One of two side walls of a 150 kg tracked mower, it carries all that follows; places are x/z in mm, x aft, z up from the ground. A track beam 620 long, centred at x −8, meets its outer face at z 142 to 146 and pushes up with 1,600 N, 84 out; inside are a lift rail with 24 mm pivot bushes at −300/292 and −15/292, and a gearmotor with a 56 snout at 175/262, a 106 end 70 higher and M8 threads ±42/8 and ±26/−34 from the snout. M5 screws at −335/385 and −79/426 and M6 at −405/318, −413/268, −297/460, −212/460, −148/250 and 250/385 hold covers, lamps and cables; a filtered fan draws air at 410/358 on M4 studs 71.5 apart; a hood rises 19.5° from −432/339, a rear box stands 468 high, and 1,000 walls are needed yearly.

The wall has to be frame and cover at once, so I make it one flat plate of S355, 4 mm thick, cut by laser. The beam's push bends its foot with 1,600 × 84 = 134 N m. If only half of the 620 mm seam works, that is 134,000 / (310 × 4² / 6) = 162 MPa, under half of the yield strength.

All openings are cut in the same pass. The gearmotor's snout gets 56.5 and its round end 108; the two circles run together into one opening. The bushes pass through holes of 25, so the rail alone locates them. Two windows above the rail, with corners of 10 and 20, let a hand reach the linkage. Seven slots of 18 × 5 take cable ties.

At the fan, eight crescents round a 13 mm eye let air in and leave the plate whole between them. The front edge stays 4.5 below the hood's outer face, which leaves 2.5 under a 2 mm sheet.

CAD program (CadQuery, mm):

```python
"""Side wall, drawn lying flat: x runs aft as on the mower, y is the height above the ground (the mower's z), and the thickness lies along z."""

import math
import cadquery as cq

SHEET = 2
PLATE = 4
CLEAR = {3: 3.4, 4: 4.5, 5: 5.5, 6: 6.6, 8: 9, 10: 11, 12: 13}  # ISO 273 clearance holes
BEAM_TOP = 146
WALL_FOOT = BEAM_TOP - PLATE
SHOULDER_X = (-347, -58)
SHOULDER_TOP = 442
WALL_EAR = ((-327, SHOULDER_TOP), (-308, 473), (-210, 473), (-182, SHOULDER_TOP))
WALL_VALLEY = (-14, 409)
WALL_KEEL = ((390, WALL_FOOT), (-325, WALL_FOOT))
ACTUATOR_WINDOW = ((-336, 310), (-326, 393), (-102, 407), (-105, 310))
CRANK_WINDOW_AT, CRANK_WINDOW = (13, 337.5), (130, 55)
TIE_SLOT, TIE_SLOT_FIRST, TIE_SLOT_STEP, TIE_SLOT_COUNT = (18, 5), (20, 388), (35, 7), 7
TIE_SLOTS = [(TIE_SLOT_FIRST[0] + k * TIE_SLOT_STEP[0], TIE_SLOT_FIRST[1] + k * TIE_SLOT_STEP[1]) for k in range(TIE_SLOT_COUNT)]
SPARE_HOLES = (((-352, 273), 16), ((-78, 343), 8), ((-94, 343), 5), ((290, 368), 6))
SPARE_SLOT_AT, SPARE_SLOT = (290, 391), (22, 8)
SWIRL_AT, SWIRL_EYE, SWIRL_COUNT = (410, 358), 13, 8
SWIRL_TIPS, SWIRL_BELLY, SWIRL_BACK = ((-10, -16), (-63, 18)), (-44, -12), (-39, -5)
SHOULDER_SCREWS = ((-335, 385), (-79, 426))
HOOD_SCREWS = ((-405, 318), (-413, 268))
LAMP_SCREWS = ((-297, 460), (-212, 460))
CLIP_SCREWS = ((-148, 250), (250, 385))
RAIL_Z = 292
SPROCKET_X = 175
SPROCKET_Z = 262
MOTOR_RISE = 70
MOTOR_CAP_D = 106
MOTOR_SNOUT = 56
MOTOR_BOLTS = ((-42, 8), (42, 8), (-26, -34), (26, -34))
PIVOT_X = (-300, -15)
BUSH_D = 24
NOSE_X, NOSE_TOP, NOSE_FOOT, HOOD_SLOPE = -432, 339, 203, 19.5
BOX_X = 316
BOX_TOP = 468
BOX_FOOT = 170
BOX_RIDGE, BOX_REAR, BOX_SLOPE = 408, 505, 48
DOOR_FROM = 12
SEAL_FITTED = 2
FAN_HOLES = 71.5
FAN_TURN = -16
LIP_PLANE = cq.Plane(origin=(BOX_RIDGE, 0, BOX_TOP),
                     xDir=(math.cos(math.radians(BOX_SLOPE)), 0, -math.sin(math.radians(BOX_SLOPE))),
                     normal=(math.sin(math.radians(BOX_SLOPE)), 0, math.cos(math.radians(BOX_SLOPE))))


def polar(r, angle, centre=(0, 0)):
    return centre[0] + r * math.cos(math.radians(angle)), centre[1] + r * math.sin(math.radians(angle))


def side_view(plane, s, n=0):
    """x and z of the point that lies s along a sloping plane and n above it."""
    point = plane.toWorldCoords((s, 0, n))
    return point.x, point.z


def knee(n):
    """x and z of the point where the box's slope, n above its lip, meets its rear face."""
    x, z = side_view(LIP_PLANE, 0, n)
    return BOX_REAR, z - (BOX_REAR - x) * math.tan(math.radians(BOX_SLOPE))


FAN_STUDS = [polar(FAN_HOLES / math.sqrt(2), FAN_TURN + 45 + 90 * k, SWIRL_AT) for k in range(4)]

under_hood = 2 * SHEET + 0.5
nose, under_door = NOSE_X + under_hood, -2 * SHEET - SEAL_FITTED
hood_line = lambda x: NOSE_TOP + (x - NOSE_X) * math.tan(math.radians(HOOD_SLOPE)) - under_hood / math.cos(math.radians(HOOD_SLOPE))
outline = [(nose, NOSE_FOOT), (nose, hood_line(nose)), (SHOULDER_X[0], hood_line(SHOULDER_X[0])), (SHOULDER_X[0], SHOULDER_TOP),
           *WALL_EAR, (SHOULDER_X[1], SHOULDER_TOP), WALL_VALLEY, (BOX_X, BOX_TOP), (BOX_RIDGE, BOX_TOP),
           side_view(LIP_PLANE, DOOR_FROM - 1), side_view(LIP_PLANE, DOOR_FROM - 1, under_door), knee(under_door),
           (BOX_REAR, BOX_FOOT), *WALL_KEEL]
rear_corners = cq.selectors.StringSyntaxSelector(">X")
shoulder_corner = cq.selectors.NearestToPointSelector((SHOULDER_X[0], SHOULDER_TOP, PLATE / 2))
wall = (
    cq.Workplane("XY")
    .polyline(outline[::-1]).close()
    .extrude(PLATE)
    .edges("|Z").edges(">Y").fillet(18)
    .edges("|Z").edges(cq.selectors.NearestToPointSelector((*WALL_VALLEY, PLATE / 2))).fillet(20)
    .edges("|Z").edges(rear_corners + shoulder_corner).fillet(4)
)

actuator_window = cq.Workplane("XY").polyline(ACTUATOR_WINDOW[::-1]).close().extrude(PLATE).edges("|Z").fillet(10)
crank_window = cq.Workplane("XY", origin=(*CRANK_WINDOW_AT, 0)).rect(*CRANK_WINDOW).extrude(PLATE).edges("|Z").fillet(20)
wall = (
    wall.cut(actuator_window)
    .cut(crank_window)
    .pushPoints([(SPROCKET_X, SPROCKET_Z + MOTOR_RISE)]).circle(MOTOR_CAP_D / 2 + 1).cutBlind(PLATE)
    .pushPoints([(SPROCKET_X, SPROCKET_Z)]).circle(MOTOR_SNOUT / 2 + 0.25).cutBlind(PLATE)
    .pushPoints(TIE_SLOTS).slot2D(*TIE_SLOT, math.degrees(math.atan2(*TIE_SLOT_STEP[::-1]))).cutBlind(PLATE)
    .pushPoints([SPARE_SLOT_AT]).slot2D(*SPARE_SLOT, 90).cutBlind(PLATE)
    .pushPoints([SWIRL_AT]).circle(SWIRL_EYE / 2).cutBlind(PLATE)
)

crescent_wire = (
    cq.Workplane("XY")
    .moveTo(*SWIRL_TIPS[0])
    .threePointArc(SWIRL_BACK, SWIRL_TIPS[1])
    .threePointArc(SWIRL_BELLY, SWIRL_TIPS[0])
    .close()
    .val()
)
crescent = cq.Workplane("XY").placeSketch(cq.Sketch().face(crescent_wire).vertices().fillet(0.8)).extrude(PLATE)
for k in range(SWIRL_COUNT):
    wall = wall.cut(crescent.rotate((0, 0, 0), (0, 0, 1), 360 / SWIRL_COUNT * k).translate((*SWIRL_AT, 0)))

holes = [([(x, RAIL_Z) for x in PIVOT_X], BUSH_D + 1), ([(SPROCKET_X + x, SPROCKET_Z + z) for x, z in MOTOR_BOLTS], CLEAR[8]),
         (SHOULDER_SCREWS, CLEAR[5]), ((*LAMP_SCREWS, *HOOD_SCREWS, *CLIP_SCREWS), CLEAR[6]), (FAN_STUDS, 4),
         *(([place], d) for place, d in SPARE_HOLES)]
for places, d in holes:
    wall = wall.pushPoints(places).circle(d / 2).cutBlind(PLATE)

result = wall
```
